Dirty water leaves a scrubber's squeegee through a rubber elbow, and the elbow needs something to grip. Design the stub for it, 400 a year.

The stub is welded upright on a flat steel plate 46 mm wide, round a 28 × 22 mm port with 10 mm corners, whose middle lies 21 mm from the plate's nearer edge. The elbow's cuff has a 36 mm bore, is meant to be stretched over its pipe, and is held by a worm-drive clamp 9 mm wide that starts 1 mm above the plate. Suction is 0.15 bar, the hose tugs as the squeegee swings, and grit and detergent run through.

A short ring sawn from S235 tube does the job; it welds straight to the plate and is coated with it.

It is 38 mm outside, so the 36 mm cuff stretches by 2 mm and seals before the clamp is tightened. On the plate this leaves 2 mm to the nearer edge for the weld. The wall is 1.5 mm and the bore 35, which surrounds the whole port without covering any of it.

The length is 12 mm. The clamp sits between 1 and 10 mm above the plate, so its full width presses on metal, with 2 mm to spare.

The part in build123d (millimetres):

```python
"""Hose spigot."""

import functools
import math
from build123d import *

PIPE_D = 38
ADD = Mode.ADD


def corners(points):
    """For each corner of a closed outline: where its rounding starts, its middle, and where it ends."""
    out = []
    for before, here, after in zip([points[-1], *points], points, [*points[1:], points[0]]):
        p, r = Vector(here[:2]), here[2] if len(here) > 2 else 0
        a, b = (Vector(before[:2]) - p).normalized(), (Vector(after[:2]) - p).normalized()
        half = math.acos(max(-1, min(1, a.dot(b)))) / 2
        run = r / math.tan(half) if r > 0 else 0
        out.append((p + a * run, p + (a + b).normalized() * (r / math.sin(half) - r), p + b * run) if run > 1e-6 else (p, p, p))
    return out


def wire(bends):
    edges = []
    for (a, m, b), (c, _, _) in zip(bends, [*bends[1:], bends[0]]):
        edges += [Edge.make_three_point_arc(a, m, b)] if (a - b).length > 1e-6 else []
        edges += [Edge.make_line(b, c)] if (b - c).length > 1e-6 else []
    return Wire(edges)


def outline(points):
    return Face(wire(corners(points)))


def spun(profile, place=Location(), mode=ADD):
    """Revolves a profile (r, z) about the z axis of a place."""
    revolve(place * (Plane.XZ * outline(profile)), Axis(place.position, Plane(place).z_dir), mode=mode)


def piece(make):
    """Each piece is built once, however many copies it has."""
    return functools.cache(make)


def make_ring(outside, bore, length, edge=0.0):
    r0, r1 = bore / 2, outside / 2
    with BuildPart() as p:
        spun([(r0, 0), (r1, 0), (r1, length), (r0, length)])
        if edge:
            chamfer(p.edges().filter_by(GeomType.CIRCLE), edge)
    return p.part


SPIGOT = (PIPE_D, PIPE_D - 3, 12)


@piece
def make_hose_spigot():
    return make_ring(*SPIGOT)


result = make_hose_spigot()
```
